This part holds a gearmotor in the side of a robotic mower and carries the wheel shaft. Zero is the outer face of the chassis socket; outward is positive.

The socket is 42 mm across, with four screw holes for 3.9 mm screws on a 45 mm square. An O-ring 43 × 2 must seal the face. The gearbox is 36 mm across. It sits behind zero on four self-sealing M3 screws, with an O-ring under each head, on a 31 mm circle, and its pilot, 19 mm across, reaches 2 mm forward.

Its 8 mm shaft runs in two 698 bearings (19 × 6 mm) with two 6 mm spacers between them, one for the outer rings and one for the inner rings, behind a lip seal 16 × 3 mm. The shaft is pressed into the bearings from behind, so their inner rings, 11.5 mm across, need backing from outside.

The turning wheel hub starts at 26 mm. The wheel, 95 mm in radius, takes 93 N at 30 mm and 56 N sideways at its tread; the drive torque peaks at 5 N m. Wet clippings; 40,000 a year.

Bearing seats must stay true under an overhung wheel, which rules out plastic for me. Zinc die-casts with thin walls and fine detail, and 40,000 a year carries the die.

The plate is 58 mm square and 4 mm thick, with a groove for the O-ring. A skirt 8 mm deep centres it in the socket and surrounds the gearbox. The nose is 25 mm long, which leaves 1 mm to the hub, and four ribs brace it.

The bearing seat is bored from the back, 19 mm wide and 20 mm deep. That is pilot, bearing, spacer and bearing exactly: 2 + 6 + 6 + 6. The seal's seat is bored from the front. The casting leaves at least 0.3 mm a side for both cuts.

Between the seats a shoulder stays, open to 13.5 mm. A tube passes through it and backs the inner rings while the shaft is pressed in; the seal follows afterwards.

The peak torque puts 5,000 / (4 × 31.8) = 39 N across each outer screw; the wheel's loads, with the 56 N acting outward, pull on two of them with (93 × 30 + 56 × 95) / (2 × 45) + 56 / 4 = 104 N each.

CAD program (FreeCAD, mm):

```python
"""Motor flange. Carries the gearbox behind z = 0, and two 698 bearings and the lip seal in its nose."""

import math
import FreeCAD as App
import Part
from FreeCAD import Vector

SIDES = (-1, 1)
CLEAR = 4.3
LEAD_IN = 0.4
SOCKET_D = 42
SOCKET_PITCH = 45
FLANGE_W = 58
FLANGE_T = 4
GEAR_D = 36
GEAR_PCD = 31
BEARING_D = 19
BEARING_W = 6
BEARINGS_AT = (2, 14)
SEAL_D = 16
NOSE_L = 25
SEAL_FLOOR, ANVIL_BORE, SEAT_STOCK = 21.6, 13.5, 0.3  # the seal goes in last, from outside, so that a tube can back the inner rings while the shaft is pressed in


def slope(degrees):
    return math.tan(math.radians(degrees))


def polar(r, degrees):
    return r * math.cos(math.radians(degrees)), r * math.sin(math.radians(degrees))


def rect(width, length, r):
    return [(a * width / 2, b * length / 2, r) for a, b in ((1, -1), (1, 1), (-1, 1), (-1, -1))]


def bar(a, b, width):
    """The outline of a rib or lug from a to b, with round ends."""
    a, b = Vector(*a, 0), Vector(*b, 0)
    u = (b - a).normalize() * (width / 2)
    n = Vector(-u.y, u.x, 0)
    return [(p.x, p.y, 0.45 * width) for p in (a - u - n, b + u - n, b + u + n, a - u + n)]


def outline(corners, grow=0, z=0):
    """A wire through corners x, y, radius, listed anticlockwise, moved outward by grow."""
    spots, arcs = [Vector(x, y, z) for x, y, _ in corners], []
    for i, p in enumerate(spots):
        u, v = (p - spots[i - 1]).normalize(), (spots[(i + 1) % len(spots)] - p).normalize()
        a, b, r = Vector(u.y, -u.x, 0), Vector(v.y, -v.x, 0), corners[i][2]
        centre = p - (a + b) * (r / (1 + a.dot(b)))
        arcs.append([centre + n * (r + grow) for n in (a, (a + b).normalize(), b)])
    edges = []
    for i, arc in enumerate(arcs):
        edges.append(Part.Arc(*arc).toShape())
        edges.append(Part.LineSegment(arc[2], arcs[(i + 1) % len(arcs)][0]).toShape())
    return Part.Wire(edges)


def block(corners, z0, z1, draft=1):
    """An outline at z0, drawn to z1; it narrows on the way by the draft."""
    return Part.makeLoft([outline(corners, 0, z0), outline(corners, -abs(z1 - z0) * slope(draft), z1)], True, True)


def rib(a, b, tip, root, thick=2):
    """A rib that is so thick at its tip."""
    return block(bar(a, b, thick), tip, root, draft=-0.6)


def peg(x, y, d, tip, root, draft=1):
    """A round boss or core pin along z; d is its size at the tip."""
    r, length = d / 2, abs(root - tip)
    return Part.makeCone(r, r + length * slope(draft), length, Vector(x, y, tip), Vector(0, 0, root - tip))


def turned(*profile):
    """A profile of radius, z revolved about z."""
    points = [Vector(r, 0, z) for r, z in profile]
    face = Part.Face(Part.makePolygon(points + points[:1]))
    return face.revolve(Vector(0, 0, 0), Vector(0, 0, 1), 360)


def socket_screws():
    return [(a * SOCKET_PITCH / 2, b * SOCKET_PITCH / 2) for a in SIDES for b in SIDES]


def ring_groove(bore, cord):
    """For an O-ring between flat faces: squeezes it by a quarter."""
    inner, outer, deep = bore / 2 - 0.1, bore / 2 + 1.3 * cord, 0.75 * cord
    return turned((inner, 0), (outer, 0), (outer - 0.1, deep), (inner + 0.1, deep))


def gear_screws():
    return [polar(GEAR_PCD / 2, a) for a in range(0, 360, 90)]


def flange_casting():
    """The motor flange with its stepped bore as cored."""
    seat_r, seal_r, shoulder, floor = BEARING_D / 2 - SEAT_STOCK, SEAL_D / 2 - SEAT_STOCK, BEARINGS_AT[1] + BEARING_W - SEAT_STOCK, SEAL_FLOOR + SEAT_STOCK
    body = block(rect(FLANGE_W, FLANGE_W, 6.5), 0, FLANGE_T, draft=2)
    nose = turned((0, 1), (12.5, 1), (12.1, NOSE_L), (0, NOSE_L))
    spigot = turned((GEAR_D / 2 + 0.1, 0), (GEAR_D / 2 + 0.4, -8), (SOCKET_D / 2 - 0.7, -8), (SOCKET_D / 2 - 0.3, -7), (SOCKET_D / 2 - 0.1, 0))
    ribs = []
    for a in range(45, 360, 90):
        # everything above the sloping top of the rib
        above = Part.makeBox(80, 80, 40, Vector(-40, -40, 0))
        above.Placement = App.Placement(Vector(*polar(12, a), 14), App.Rotation(Vector(0, 0, 1), Vector(*polar(1, a), 1.3)))
        ribs.append(rib(polar(12, a), polar(24, a), 14, 1, 2).cut(above))
    body = body.multiFuse([nose, spigot] + ribs).removeSplitter()

    core = turned((0, 0), (seat_r, 0), (seat_r - 0.4, shoulder), (ANVIL_BORE / 2 + 0.1, shoulder), (ANVIL_BORE / 2, floor), (seal_r - 0.15, floor), (seal_r, NOSE_L), (0, NOSE_L))
    body = body.cut(core).cut(ring_groove(43, 2))
    for d, spots in ((CLEAR, socket_screws()), (3.3, gear_screws())):
        for x, y in spots:
            body = body.cut(peg(x, y, d, FLANGE_T, 0, 1.5))
    return body


seat_r, seal_r, shoulder = BEARING_D / 2, SEAL_D / 2, BEARINGS_AT[1] + BEARING_W
bearing_seat = turned((0, 0), (seat_r + LEAD_IN, 0), (seat_r, LEAD_IN), (seat_r, shoulder), (0, shoulder))
seal_seat = turned((0, SEAL_FLOOR), (seal_r, SEAL_FLOOR), (seal_r, NOSE_L - LEAD_IN), (seal_r + LEAD_IN, NOSE_L), (0, NOSE_L))

result = flange_casting().cut(bearing_seat).cut(seal_seat).removeSplitter()
Part.show(result)
```
